The base of a 1000 mm, 750 kg grinding chuck (40 a year) carries its magnets, returns 11 mWb per pole and bolts to the table's M16 threads, nine on 940 mm from −10°, three on 210 mm from 30°, round a 16 mm centre pin with an M4 screw 15 mm either side of it, square to the socket's axis. Every 20° from the socket's axis, 32 mm high magnets are held by M8 screws at 170, 264, 368 and 454 mm radius (no 454 at the socket), under a 70 × 30 mm pole (tapered inside 242 mm) at 135–482.5 mm, its top 117 mm up, in 7.5 mm of resin. The replaceable socket (35.6 mm body, M3 on 34.9 mm square, 42 mm hand-turned cap) seats at 463 mm, 28 mm up, with leads through a 17.2 × 6 mm bung at 429 mm and an M4 earth screw; expect coolant, 350 rpm, G6.3, 1000 N sideways and three M16 lifting eyes.

Magnets, flux path and socket share one disc of S235 plate, turned, then milled. Stress relief follows roughing, before both faces are ground; plating resists coolant.

Pockets 85 mm wide leave 7.5 mm of resin beside each pole, so little flux leaks into the walls. Their R8 corners suit the cutter.

Poles and magnets set the floor at 55 mm. Half a pole's flux crosses it at about 0.28 T (5.5 mWb / (0.055 × 0.36 m)), far from saturation. It also holds the socket's 36 mm bore, with 9 mm of steel above. That bore runs 80 mm deep, so slack leads let the socket be drawn out.

The outer table screws pass through full-height steel between pockets. The socket's recess is 144 mm wide, giving fingers 51 mm either side of the cap. Above it the pocket is only 37.5 mm deep, which leaves an 8.5 mm roof. A 17.5 mm deep pocket in the back, opposite, offsets most of the missing weight.

CAD program (FreeCAD, mm):

```python
"""Body."""

import FreeCAD as App
import Part
from FreeCAD import Vector
from math import cos, radians, sin, tan

BODY_R, BODY_H, BODY_EDGE = 500, 117, 1.5
POLES = 18
PITCH = 360 / POLES
BOSS_R, POCKET_END, POCKET_W = 127.5, 490, 85
POCKET_CORNER, LAND_TIP = 8, 3
BOLT_RINGS = [(470, 9, -10), (105, 3, 30)]  # radius, number and first angle of the ISO 4762 M16 table screws
BOLT_HOLE, BOLT_BORE, BOLT_SINK, BOLT_EDGE = 17.5, 26, 18, 0.8
LIFT_D, LIFT_Z, LIFT_CSK = 16, 40, 20  # M16 for DIN 580 lifting eyes, 350 kg each sideways
LIFT_DEPTH, LIFT_ANGLES = 36, (60, 180, 300)
CENTRE_D, CENTRE_DEPTH = 16, 16  # 16 H7 centring bore in the back
CENTRE_SCREW_Y, M4_DEPTH = 15, 12  # two M4 beside it
RECESS_W, RECESS_H, RECESS_BACK, RECESS_CORNER = 144, 71, 463, 12
ROOM_L = 80  # dry room behind the socket, for the slack of its leads
BUNG_X, BUNG_D, BUNG_H, BUNG_HOLE = 429, 16, 6, 13.5  # the leads pass a rubber bung, which keeps the resin out of that room
SHELF_FROM = 456  # the first pocket is shallow over the recess
BALANCE_X, BALANCE_L, BALANCE_W = -380, 120, 240  # a pocket in the back balances the finished chuck
BALANCE_DEPTH = 17.5
EARTH_AT = (447, 33)
BORDER = 7.5  # resin between pole and body
POLE_H, MAGNET_H, LAYERS = 30, 16, 2
SMALL = (44, 24)
LARGE = (80, 50)
STACKS = [(170, SMALL), (264, LARGE), (368, LARGE), (454, SMALL)]
POLE_Z = BODY_H - POLE_H
FLOOR_Z = POLE_Z - LAYERS * MAGNET_H
SHELF_Z = POLE_Z - BORDER
M8_DEPTH = 22
SOCKET_Z = 28
SOCKET_HOLES = 34.9
SOCKET_BORE = 36
M3_DEPTH = 10


def turned(x, y, angle):
    a = radians(angle)
    return x * cos(a) - y * sin(a), x * sin(a) + y * cos(a)


def stacks_of(pole):
    """The socket's recess and leads take the room of the first pole's last, small stack."""
    return STACKS[:-1] if pole == 0 else STACKS


def pocket_corners():
    """The star of pockets, as x, y and corner radius."""
    land = POCKET_W / 2 / tan(radians(PITCH / 2))
    corners = []
    for pole in range(POLES):
        end = POCKET_END if pole else SHELF_FROM
        for x, y, r in (end, -POCKET_W / 2, POCKET_CORNER), (end, POCKET_W / 2, POCKET_CORNER), (land, POCKET_W / 2, LAND_TIP):
            corners.append((*turned(x, y, pole * PITCH), r))
    return corners


def pocket_plan():
    corners = pocket_corners()
    points = [Vector(x, y, 0) for x, y, _ in corners]
    n = len(points)
    arcs = []
    for i, p in enumerate(points):
        r = corners[i][2]
        a = (points[i - 1] - p).normalize()
        b = (points[(i + 1) % n] - p).normalize()
        half = a.getAngle(b) / 2
        middle = p + (a + b).normalize() * (r / sin(half) - r)
        arcs.append((p + a * (r / tan(half)), middle, p + b * (r / tan(half))))
    edges = []
    for i, arc in enumerate(arcs):
        edges.append(Part.Arc(*arc).toShape())
        edges.append(Part.makeLine(arc[2], arcs[(i + 1) % n][0]))
    return Part.Face(Part.Wire(edges))


def pocket_room():
    """The room in the body that takes the magnet system."""
    depth = BODY_H - FLOOR_Z
    plan = pocket_plan()
    plan.translate(Vector(0, 0, FLOOR_Z))
    hollow = plan.extrude(Vector(0, 0, depth))
    hollow = hollow.cut(Part.makeCylinder(BOSS_R, depth, Vector(0, 0, FLOOR_Z)))
    shelf_start = SHELF_FROM - POCKET_W
    shelf = Part.makeBox(POCKET_END - shelf_start, POCKET_W, BODY_H - SHELF_Z, Vector(shelf_start, -POCKET_W / 2, SHELF_Z))
    ends = [e for e in shelf.Edges if e.BoundBox.ZLength > 1 and e.CenterOfMass.x > SHELF_FROM]
    return hollow.fuse(shelf.makeFillet(POCKET_CORNER, ends)).removeSplitter()


def rounded_box(length, width, height, corner, at):
    box = Part.makeBox(length, width, height, at)
    return box.makeFillet(corner, [e for e in box.Edges if e.BoundBox.ZLength > height / 2])


def drill(x, y, top, diameter, depth):
    return Part.makeCylinder(diameter / 2, depth, Vector(x, y, top - depth))


SOCKET_SCREWS = [(x * SOCKET_HOLES / 2, y * SOCKET_HOLES / 2) for x in (-1, 1) for y in (-1, 1)]
FLOOR_HOLES = [turned(x, 0, pole * PITCH) for pole in range(POLES) for x, _ in stacks_of(pole)]
BOLTS = [turned(r, 0, first + i * 360 / n) for r, n, first in BOLT_RINGS for i in range(n)]

body = Part.makeCylinder(BODY_R, BODY_H)
body = body.makeChamfer(BODY_EDGE, [e for e in body.Edges if isinstance(e.Curve, Part.Circle)])
body = body.cut(pocket_room())
body = body.cut(rounded_box(RECESS_W, RECESS_W, RECESS_H, RECESS_CORNER, Vector(RECESS_BACK, -RECESS_W / 2, 0)))
body = body.cut(rounded_box(BALANCE_L, BALANCE_W, BALANCE_DEPTH, RECESS_CORNER,
                            Vector(BALANCE_X - BALANCE_L / 2, -BALANCE_W / 2, 0)))

holes = []
for x, y in BOLTS:
    holes.append(drill(x, y, BODY_H, BOLT_HOLE, BODY_H))
    holes.append(drill(x, y, BODY_H, BOLT_BORE, BOLT_SINK))
    holes.append(Part.makeCone(BOLT_BORE / 2, BOLT_BORE / 2 + BOLT_EDGE, BOLT_EDGE, Vector(x, y, BODY_H - BOLT_EDGE)))
body = body.cut(holes)

holes = [drill(x, y, FLOOR_Z, 8, M8_DEPTH) for x, y in FLOOR_HOLES]
holes.append(drill(*EARTH_AT, FLOOR_Z, 4, M4_DEPTH))
holes.append(drill(BUNG_X, 0, FLOOR_Z, BUNG_D, BUNG_H))
holes.append(drill(BUNG_X, 0, FLOOR_Z, BUNG_HOLE, FLOOR_Z - SOCKET_Z))
body = body.cut(holes)

holes = []
sink = (LIFT_CSK - LIFT_D) / 2
for a in LIFT_ANGLES:
    out = Vector(*turned(1, 0, a), 0)
    axis = Vector(0, 0, LIFT_Z)
    # both run 1 mm out of the round face
    holes.append(Part.makeCylinder(LIFT_D / 2, LIFT_DEPTH + 1, axis + out * (BODY_R - LIFT_DEPTH), out))
    holes.append(Part.makeCone(LIFT_D / 2, LIFT_CSK / 2 + 1, sink + 1, axis + out * (BODY_R - sink), out))
body = body.cut(holes)

holes = [Part.makeCylinder(SOCKET_BORE / 2, ROOM_L, Vector(RECESS_BACK - ROOM_L, 0, SOCKET_Z), Vector(1, 0, 0))]
for y, z in SOCKET_SCREWS:
    holes.append(Part.makeCylinder(3 / 2, M3_DEPTH, Vector(RECESS_BACK - M3_DEPTH, y, SOCKET_Z + z), Vector(1, 0, 0)))
body = body.cut(holes)

holes = [Part.makeCylinder(CENTRE_D / 2, CENTRE_DEPTH)]
for y in (CENTRE_SCREW_Y, -CENTRE_SCREW_Y):
    holes.append(Part.makeCylinder(4 / 2, M4_DEPTH, Vector(0, y, 0)))
body = body.cut(holes)

result = body
Part.show(result)
```
